A round battery pack lies in a plastic bay and must not rattle lengthwise. The pack is 18.8 mm in diameter, and its length varies with the supplier from 68 to 70.5 mm. The bay is 73.6 mm long at the pack's axis and 74 mm at its mouth, with flat ends, and the pack goes in sideways. We want the same small part at each end, so 200,000 a year. The pack weighs 52 g and is changed by the owner, who shouldn't have to handle loose bits. Its wires leave at the side, not through the ends.

The spare length in the bay is 5.6 mm with the shortest pack and 3.1 mm with the longest, shared between two ends. A rigid spacer can't cover that range, so each end gets a disc of 3 mm foam. It is squeezed by 0.2 mm with a 68 mm pack and by 1.45 mm, about half, with one of 70.5. The shortest pack is therefore only just held.

The disc is 14 mm across. That leaves 2.4 mm all round on the pack's end, so it needs no careful centring. It does rub on the bay when the pack goes in: with both discs on, the longest pack measures 76.5 mm, and the mouth 74. The owner puts one end in first, pushes it against the end of the bay and presses the other disc in with a finger, so that the mouth doesn't peel it off. Self-adhesive foam stays on the pack, so nothing comes loose when the owner changes it. A spare pack must be sold with its own two discs on, and these come on top of the 200,000. A steel-rule die cuts it from sheet.

The part in build123d (millimetres):

```python
"""End pad."""

import math
from build123d import *

DRAFT = 1
CELL_PAD_T, END_PAD_D = 3, 14  # thickness and diameter; a foam disc at each end takes up packs of 68 to 70.5


def poly(*corners):
    """A polygon; a corner (x, y, r) is rounded."""
    points = [c[:2] for c in corners]
    if sum(a[0] * b[1] - a[1] * b[0] for a, b in zip(points, points[1:] + points[:1])) < 0:
        points.reverse()
    with BuildSketch() as sketch:
        Polygon(*points, align=None)
        for x, y, r in (c for c in corners if len(c) == 3):
            fillet(sketch.vertices().sort_by_distance((x, y, 0))[0], r)
    return sketch.sketch


def turned(*profile):
    """A solid of revolution about Z, from (radius, z) corners."""
    with BuildPart() as body:
        revolve(Plane.XZ * poly(*profile), Axis.Z)
    return body.part


def place(solid, at=((0, 0),), mode=Mode.ADD):
    """Adds copies of a solid to the piece that is being built, or cuts them from it."""
    add([(p if isinstance(p, Location) else Pos(*p)) * solid for p in at], mode=mode)


def boss(d, z0, z1, at=((0, 0),), draft=DRAFT):
    """A round boss that rises from z0 and is d across at its tip."""
    place(turned((0, z0), (d / 2 + abs(z1 - z0) * math.tan(math.radians(draft)), z0), (d / 2, z1), (0, z1)), at)


with BuildPart() as cushion:
    boss(END_PAD_D, 0, CELL_PAD_T, draft=0)

result = cushion.part
```
